This part frees an optical plug from its cage. Datum: x from the plug's tip, y from the middle, z from the underside, in mm.

- Lift the cage's two side flaps off shoulders at x 33.8 whose square faces end at y ±8.875. Stay within y ±9.175.
- Slots through the shoulders: z 3.4 to 5.1, from x 30.2, floor y ±7.55.
- Side grooves behind: z 2.3 to 6.2, floor y ±8.65, but ±7.55 from x 33.8 to 39.0 and ±7.8 behind x 54.3. Outer walls shut them in at y ±8.45 from x 57.0 to 64.5. A recess at x 35.0 to 38.8 goes down to z 1.5 behind a lip at y ±8.2.
- Stop pockets x 39.5 to 43.5, z 1.15 to 7.35; travel 2.4 rearwards.
- Two springs, 2.0 across, at y ±6.4, z 5.2, front ends at x 56.6: 1.3 N each at rest, 4.5 N pulled. Slits 1.4 wide at their front ends, from x 55.7, go down to z 3.0.
- Room to cross over the cable: x 56 to 62, z 6.2 to 7.8.
- Tab grips behind x 64.5, pulling with up to 30 N.
- 200,000 a year.

Both flaps must lift together, so one piece links the two sides: two arms and a bridge over the cable. It is blanked and bent from 0.4 mm stainless strip in a progressive die, with inside bend radii equal to the thickness.

Each arm has a cam that climbs 1.1 mm in 3.0 mm, about 20 degrees. After 2.4 mm of travel its crest is at y 9.15, 0.275 mm past the shoulder's square face. The arm is 1.5 mm high there to pass the slot, and its tip tucks in by 0.5 mm to clear the cage's mouth.

Lugs 1.6 mm long meet both ends of the stop pockets. A small keel runs behind the lip and stops the arm splaying. Two fingers 1.2 mm wide bend down from the bridge to push the springs.

The ears have 2.0 mm holes for the tab and lie 0.85 mm inboard. At that offset, 15 N bends the 3.7 x 0.4 mm arm to 130 MPa.

CAD program (FreeCAD, mm):

```python
"""Slider."""

import math

import FreeCAD as App
import Part
from FreeCAD import Vector

WIDTH, HEIGHT = 18.35, 8.5
HALF = WIDTH / 2
AXIS = HEIGHT / 2
OUT = HALF + 1
SHEET, BEND_R, CORNER_R = 0.4, 0.4, 0.2
ARM_X, ARM_H, CAM_H = 35.2, 3.7, 1.5
LUG_X, LUG_L, LUG_H = 39.5, 1.6, 6.0
KEEL_L, KEEL_H = 1.0, 0.8  # runs behind a lip of the base, so that the arm cannot splay
CAM_X, TUCK = 30.5, 0.5  # the tip turns in, clear of the cage's mouth
HOOK_L, HOOK_ANGLE = 0.75, 60  # a hook inside the tab shares the pull with the stud
ARM_Y, DEEP_Y, EAR_Y = 8.95, 7.85, 8.1
CREST, HOLLOW, FLANK, EAR = (31.1, 31.9), (34.9, 36.6), (39.0, 53.2), (54.4, 69.2)
ARM_PATH = [(CAM_X, ARM_Y - TUCK),
            *((x, y) for span, y in ((CREST, ARM_Y), (HOLLOW, DEEP_Y), (FLANK, ARM_Y), (EAR, EAR_Y)) for x in span),
            (EAR[1] + HOOK_L / math.tan(math.radians(HOOK_ANGLE)), EAR_Y + HOOK_L)]
ARM_TOP = [(ARM_X, CAM_H / 2), (ARM_X, ARM_H / 2), (LUG_X, ARM_H / 2), (LUG_X, LUG_H / 2),
           (LUG_X + LUG_L, LUG_H / 2), (LUG_X + LUG_L, ARM_H / 2)]  # x, distance from the axis
ARM_BOTTOM = [ARM_TOP[0], (ARM_X, ARM_H / 2 + KEEL_H), (ARM_X + KEEL_L, ARM_H / 2 + KEEL_H), (ARM_X + KEEL_L, ARM_H / 2), *ARM_TOP[2:]]
BRIDGE_X0, BRIDGE_X1, BRIDGE_Z = 57.2, 59.2, 6.6  # pulled to its stop, the bridge ends at x 61.6, still inside its room
FINGER_X, FINGER_W, FINGER_KNEE, FINGER_Z, FINGER_LEAD = 56.6, 1.2, 4.0, 3.2, 0.4
FINGER_PATH = [(BRIDGE_X1, BRIDGE_Z + SHEET / 2), (FINGER_X - SHEET / 2, BRIDGE_Z + SHEET / 2),
               (FINGER_X - SHEET / 2, FINGER_KNEE), (FINGER_X - SHEET / 2 - FINGER_LEAD, FINGER_Z)]
SPRING_Y = 6.4
STUD_X = 66.8
STUD_D = 2.0


def strip(path, thickness, radius, normal):
    """The edge outline of a sheet that is bent along a path."""
    outline = []  # one point for an end, three for a bend
    bend = radius + thickness / 2
    # up the left side of the path, then back along the other side
    for points in (path, path[::-1]):
        normals = [normal.cross(b - a).normalize() for a, b in zip(points, points[1:])]
        outline.append([points[0] + normals[0] * (thickness / 2)])
        for corner, n0, n1 in zip(points[1:], normals, normals[1:]):
            turn = math.copysign(1, n0.cross(n1).dot(normal))
            center = corner + (n0 + n1) * (turn * bend / (1 + n0.dot(n1)))
            outline.append([center + n * (thickness / 2 - turn * bend) for n in (n0, (n0 + n1).normalize(), n1)])
        outline.append([points[-1] + normals[-1] * (thickness / 2)])

    edges = []
    for here, there in zip(outline, outline[1:] + outline[:1]):
        edges.append(Part.LineSegment(here[-1], there[0]).toShape())
        if len(there) == 3:
            edges.append(Part.Arc(*there).toShape())
    return Part.Face(Part.Wire(edges))


middle, tip, end = BRIDGE_Z + SHEET / 2, (CAM_X - 1, CAM_H / 2), (EAR[1] + 1, ARM_H / 2)

bottom = [Vector(x, 0, AXIS - z) for x, z in (tip, *ARM_BOTTOM, end)]
top = [Vector(x, 0, AXIS + z) for x, z in (end, *reversed(ARM_TOP), tip)]
arm = Part.Face(Part.makePolygon([*bottom, *top, bottom[0]])).extrude(Vector(0, OUT, 0))
arm = arm.makeFillet(CORNER_R, [e for e in arm.Edges if e.BoundBox.YLength > OUT / 2])
stud_hole = Part.makeCylinder(STUD_D / 2, OUT, Vector(STUD_X, 0, AXIS), Vector(0, 1, 0))

half_bridge = strip(
    [Vector(BRIDGE_X0, y, z) for y, z in ((EAR_Y, AXIS), (EAR_Y, middle), (0, middle))],
    SHEET, BEND_R, Vector(1, 0, 0)
).extrude(Vector(BRIDGE_X1 - BRIDGE_X0, 0, 0))
finger = strip(
    [Vector(x, SPRING_Y + FINGER_W / 2, z) for x, z in FINGER_PATH], SHEET, BEND_R, Vector(0, -1, 0)
).extrude(Vector(0, -FINGER_W, 0))

half = (
    strip([Vector(x, y, 0) for x, y in ARM_PATH], SHEET, BEND_R, Vector(0, 0, 1))
    .extrude(Vector(0, 0, HEIGHT))
    .common(arm)
    .cut(stud_hole)
    .fuse(half_bridge)
    .fuse(finger)
    .removeSplitter()
)
slider = half.fuse(half.mirror(Vector(0, 0, 0), Vector(0, 1, 0))).removeSplitter()

result = slider
Part.show(result)
```
